The housing tube of a two-pole motor carries the magnets, closes their field and joins a gearbox to an end cover. It is exposed to splashes. 30,000 a year.

Datum: the gearbox's joint face. The cover's joint face is at 89 mm.
- Gearbox: collar 63 mm round; a pilot 60.17 mm over its crush ribs and 3 mm long; then a 57.6 mm spigot to 7 mm, with a 1.5 mm O-ring from 3 to 5.2 mm. A lug 4.8 mm wide and 1.8 high sets the angle.
- Cover: a 57.96 mm spigot, 5 mm long, with a 1.5 mm O-ring in the last 2.2 mm.
- Two M4 through-screws clamp the tube between gearbox and cover. They run inside it, 25 mm from its axis and between the magnets.
- Magnets: two arcs, 54.9 mm outside, 120° each, bonded from 27 to 75 mm. One is centred on the lug. Flux 0.72 mWb a pole.
- Live brush gear reaches radius 27.5 mm, up to 16 mm from the datum.

The tube is part of the magnetic circuit, so it must be steel; S235 carries the field well and is cheap. It is turned from thick tube, because the wall has to change along its length.

Half of each pole's flux, 0.36 mWb, runs round each side. Behind the magnets the bore is 55 mm and the wall 4 mm: over 65 mm of length that is 1.4 T. A 2.5 mm wall would reach 2.2 T and saturate.

Toward both ends the bore opens to 58 mm. At the gearbox this keeps 1.5 mm between wall and live brush gear; at the cover it takes the spigot. The outermost steps are 60.1 mm, 5.2 mm deep for the gearbox's pilot and O-ring, and 2.2 mm deep at the cover. A notch 5 mm wide and 2 deep fits the lug, so the magnets can go on at one angle only. Paint protects the outside.

CAD program (CadQuery, mm):

```python
"""Motor tube."""

import cadquery as cq

MOTOR_D = 63
MOTOR_SEAT = 26  # the gearbox's joint face; this, MOTOR_TUBE_END and YOKE_X count from an axis inside the gearbox, but the tube is built with this face at z = 0
MOTOR_PILOT_L = 3
MOTOR_NOTCH = (5, 2)
MOTOR_TUBE_END = 115
MOTOR_TUBE_EDGE = 0.3
MOTOR_BORE = 58
YOKE_BORE, YOKE_X, YOKE_MOUTH = 55, (44, 109), 1  # between brush gear and cover the wall is thicker, for the magnets' flux
MOTOR_RING_SEAT = (60.1, 2.2)

MOTOR_TUBE_L = MOTOR_TUBE_END - MOTOR_SEAT
YOKE_STEPS = (YOKE_X[0] - MOTOR_SEAT, MOTOR_TUBE_END - YOKE_X[1])  # from the tube's two ends

seat, ring, bore, outer, edge = MOTOR_RING_SEAT[0] / 2, MOTOR_RING_SEAT[1], MOTOR_BORE / 2, MOTOR_D / 2, MOTOR_TUBE_EDGE


def end(depth, step):  # with the yoke's step, the seat of an O-ring, and at the gearbox of the pilot too
    return [(YOKE_BORE / 2, step + YOKE_MOUTH), (YOKE_BORE / 2 + YOKE_MOUTH, step), (bore, step), (bore, depth), (seat, depth), (seat, edge), (seat + edge, 0), (outer - edge, 0), (outer, edge)]


tube = (
    cq.Workplane("XZ")
    .polyline([*end(MOTOR_PILOT_L + ring, YOKE_STEPS[0]), *[(r, MOTOR_TUBE_L - z) for r, z in end(ring, YOKE_STEPS[1])[::-1]]])
    .close()
    .revolve(360, (0, 0, 0), (0, 1, 0))
)
notch = cq.Workplane("XY").box(MOTOR_D, *MOTOR_NOTCH, centered=(False, True, False))  # on the north magnet's middle

result = tube.cut(notch)
```
